An air cylinder rides along beside a carriage and pushes it. This plate ties the cylinder's front to the carriage's edge.

Datum is the cylinder's axis. On one side sits the cylinder, ISO 15552, 32 mm bore: M6 threads on a 32.5 mm square and a 30 mm collar that must pass through. On the other side is the edge of the carriage plate, 20 mm thick, from 15.5 to 35.5 mm in front of the axis. It has four M5 threads, 28.5 mm in front of the axis, at 15 and 30 mm above and below it.

The force along the axis is up to 805 N, both pushing and pulling. The whole plate travels between two rails 79 mm apart, and a fixed base lies 24.5 mm behind the axis. 300 pieces a year.

The force acts 28.5 mm to the side of the M5 screws, so the plate bends: 805 N x 28.5 mm = 23 N m. Along the screw row, 76 mm less four 5.5 mm holes leaves 54 mm. At 8 mm thickness that gives 40 MPa, far below the yield of 6061-T6, so I can stay thin and light.

Two of the cylinder's four screws lie over the carriage's edge. Their heads would hold the plate off it, so all four are sunk 4 mm, and I plan on low button heads, 3.3 mm high.

The outline is 59 x 76 mm with rounded corners. That clears the rails by 1.5 mm above and below and the base by 1 mm. The 30 mm hole lets the collar through and centres the cylinder. It is a simple milled plate, anodised.

CAD program (OpenSCAD, mm):

```openscad
// Cylinder plate.

$fn = 96;

eps = 0.01;

// Screw clearance and counterbore diameters
CLEAR_M5 = 5.5;
CLEAR_M6 = 6.6;
COUNTERBORE_M6 = 11;

EDGE = 0.8;
PLATE_W = 130;
CARRIAGE_Y = PLATE_W / 2;
MOUNT_T = 8;
MOUNT_H = 76;
MOUNT_W = 59;
MOUNT_R = 3;
MOUNT_SINK = 4;
MOUNT_SCREW_IN = 7;
MOUNT_SCREW_HS = [-30, -15, 15, 30];
CYL_Y = 100.5;
CYL_HOLES = 32.5;
COLLAR_D = 30;

// Rounded plate with its top at z = 0, chamfered around both faces
module plate_body() {
    x0 = CARRIAGE_Y - CYL_Y;
    hull()
        for (x = [x0 + MOUNT_R, x0 + MOUNT_W - MOUNT_R],
             y = [-MOUNT_H / 2 + MOUNT_R, MOUNT_H / 2 - MOUNT_R])
            translate([x, y, -MOUNT_T]) {
                cylinder(h = MOUNT_T, r = MOUNT_R - EDGE);
                translate([0, 0, EDGE])
                    cylinder(h = MOUNT_T - 2 * EDGE, r = MOUNT_R);
            }
}

// Collar hole, flared at both rims
module collar_hole() {
    r = COLLAR_D / 2;
    rotate_extrude()
        polygon([
            [0, -MOUNT_T - eps],
            [r + EDGE + eps, -MOUNT_T - eps],
            [r, -MOUNT_T + EDGE],
            [r, -EDGE],
            [r + EDGE + eps, eps],
            [0, eps]
        ]);
}

module through_hole(d) {
    translate([0, 0, -MOUNT_T - eps])
        cylinder(h = MOUNT_T + 2 * eps, d = d);
}

difference() {
    plate_body();

    collar_hole();  // ISO mounting 32

    for (h = MOUNT_SCREW_HS)
        translate([CARRIAGE_Y + MOUNT_SCREW_IN - CYL_Y, h, 0])
            through_hole(CLEAR_M5);

    // Cylinder screws, counterbored from below
    for (i = [-1, 1], j = [-1, 1])
        translate([i * CYL_HOLES / 2, j * CYL_HOLES / 2, 0]) {
            through_hole(CLEAR_M6);
            translate([0, 0, -MOUNT_T - eps])
                cylinder(h = MOUNT_SINK + eps, d = COUNTERBORE_M6);
        }
}
```
